The last reduction before a micro servo's output gear is missing. Build it to turn freely on a fixed, hardened pin of 1.2 mm.

Heights from the mounting face:
- Input pinion: 10 teeth, module 0.25, shift +0.4, teeth 0.033 mm over nominal, Z = 2.8 to 4.85. Its own wheel lies below Z = 2.8.
- Output gear: 31 teeth, module 0.3, shift -0.4, teeth 0.079 mm under nominal, Z = 5.0 to 7.4.
- Both turn on one axis, 6.0 mm from the pin. Backlash is 0.04 mm a pair.
- On the pin below, another gear ends at Z = 3.2. The cover's ceiling is at Z = 9.0; above Z = 5.8 only a 4.1 mm round is free.

It carries 59 N mm at stall and shocks from hard landings, at about 310 rpm in grease. Our hobs stop at module 0.3, and a bore this small cannot be honed after hardening. Plan for 50,000 a year.

At 59 N mm the small end sees 59 / 1.35 = 44 N, about 204 MPa at the tooth roots over the mating 2.4 mm face. That and the landing shocks call for hardened steel. Wheel and pinion are one moulding of 42CrMo4 powder, reamed and hardened to 50 HRC; the wheel's module 0.25 is below the hobs' range.

The wheel has 38 teeth, is 9.8 mm across and 1.3 mm thick, and sits between the input's wheel and the output gear. A groove leaves a web of 0.6 of that thickness. The 9-tooth pinion is 3.1 mm long, so it overlaps the output gear at both ends however the parts float. Its teeth are 0.039 mm thicker than nominal, to widen the tips.

A plain collar carries the length to 5.65 mm, 0.1 mm under the ceiling. The 1.22 mm bore gives 0.02 mm of play, which first articles must prove after hardening.

CAD program (CadQuery, mm):

```python
"""Third gear; z = 0 is the wheel's underside, 3.25 mm above the mounting face."""

import math
import cadquery as cq

SMALL_ROOM_TOP = 9.0


class Gear:
    def __init__(self, module, teeth, shift, thicker=0.0):
        self.module = module
        self.teeth = teeth
        self.shift = shift
        self.thicker = thicker  # added to each tooth at the pitch circle

    @property
    def tip_d(self):
        return self.module * (self.teeth + 2 + 2 * self.shift)

    @property
    def root_d(self):
        return self.module * (self.teeth - 2.5 + 2 * self.shift)


def stage(module, pinion_teeth, wheel_teeth, stout):
    """Pinion and wheel. The pinion's teeth are stout modules thicker, which widens their tips; the wheel's give that up, and the backlash."""
    return Gear(module, pinion_teeth, SHIFT, stout * module), Gear(module, wheel_teeth, -SHIFT, -stout * module - BACKLASH)


PRESSURE_ANGLE, SHIFT, BACKLASH = 20, 0.4, 0.04
STOUT, ROOT_ROUND = 0.13, 0.5  # in modules
_, THIRD_WHEEL = stage(0.25, 10, 38, STOUT)
THIRD_PINION, _ = stage(0.3, 9, 31, STOUT)
THIRD_FACE = 1.3
THIRD_Z = 3.25
END_PLAY = 0.1
THIRD_L = SMALL_ROOM_TOP - THIRD_Z - END_PLAY
THIRD_PINION_FACE = 3.1
WHEEL_RIM, WEB_SHARE = 0.6, 0.6
RUNNING = 0.02
EDGE = 0.1
GEAR_PIN_D = 1.2
PIN_BORE = GEAR_PIN_D + RUNNING
LEAD_IN = 0.3


def polar(r, angle):
    return r * math.cos(angle), r * math.sin(angle)


def gear_outline(gear):
    """Involute teeth, the first of them on +X. The wheels' gaps end in a full round."""
    alpha = math.radians(PRESSURE_ANGLE)
    base, root, tip = gear.module * gear.teeth / 2 * math.cos(alpha), gear.root_d / 2, gear.tip_d / 2
    involute = lambda a: math.tan(a) - a
    thickness = gear.module * (math.pi / 2 + 2 * gear.shift * math.tan(alpha)) + gear.thicker
    half = lambda r: thickness / (gear.module * gear.teeth) + involute(alpha) - involute(math.acos(min(base / r, 1)))
    wheel, pitch = gear.shift < 0, 2 * math.pi / gear.teeth
    foot = max(base, root + ROOT_ROUND * gear.module if wheel else root)
    gap = foot if wheel else root
    middle = (foot + tip) / 2
    outline = cq.Workplane("XY").moveTo(*polar(gap, -half(gap)))
    for tooth in range(gear.teeth):
        a = tooth * pitch
        if gap < foot:
            outline = outline.lineTo(*polar(foot, a - half(foot)))
        outline = (
            outline.threePointArc(polar(middle, a - half(middle)), polar(tip, a - half(tip)))
            .threePointArc(polar(tip, a), polar(tip, a + half(tip)))
            .threePointArc(polar(middle, a + half(middle)), polar(foot, a + half(foot)))
        )
        if gap < foot:
            outline = outline.lineTo(*polar(gap, a + half(gap)))
        outline = outline.threePointArc(polar(root, a + pitch / 2), polar(gap, a + pitch - half(gap)))
    return outline.close()


def turned(points):
    """Solid of revolution about the Z axis, from the (diameter, z) corners of half its section."""
    return cq.Workplane("XZ").polyline([(d / 2, z) for d, z in points]).close().revolve(360, (0, 0, 0), (0, 1, 0))


def compound_gear(wheel, face, pinion, pinion_face, length, bore):
    """Wheel, pinion and thrust collar in one piece; bore: the (diameter, z) corners of the reamed hole, from below"""
    gear = gear_outline(wheel).extrude(face).rotate((0, 0, 0), (0, 0, 1), 180 / wheel.teeth)
    # Groove that leaves a web between pinion and rim
    inner, outer, web = pinion.tip_d + 2 * EDGE, wheel.root_d - 2 * WHEEL_RIM, WEB_SHARE * face
    gear = gear.cut(turned([(inner, face), (outer, face), (outer - LEAD_IN, web), (inner + LEAD_IN, web)]))
    gear = gear.union(gear_outline(pinion).extrude(face + pinion_face))
    gear = gear.union(cq.Workplane("XY").circle(pinion.root_d / 2).extrude(length))
    return gear.cut(turned([(0, 0), *bore, (0, length)]))


bore = [(PIN_BORE + 2 * EDGE, 0), (PIN_BORE, EDGE), (PIN_BORE, THIRD_L)]

result = compound_gear(THIRD_WHEEL, THIRD_FACE, THIRD_PINION, THIRD_PINION_FACE, THIRD_L, bore)
```
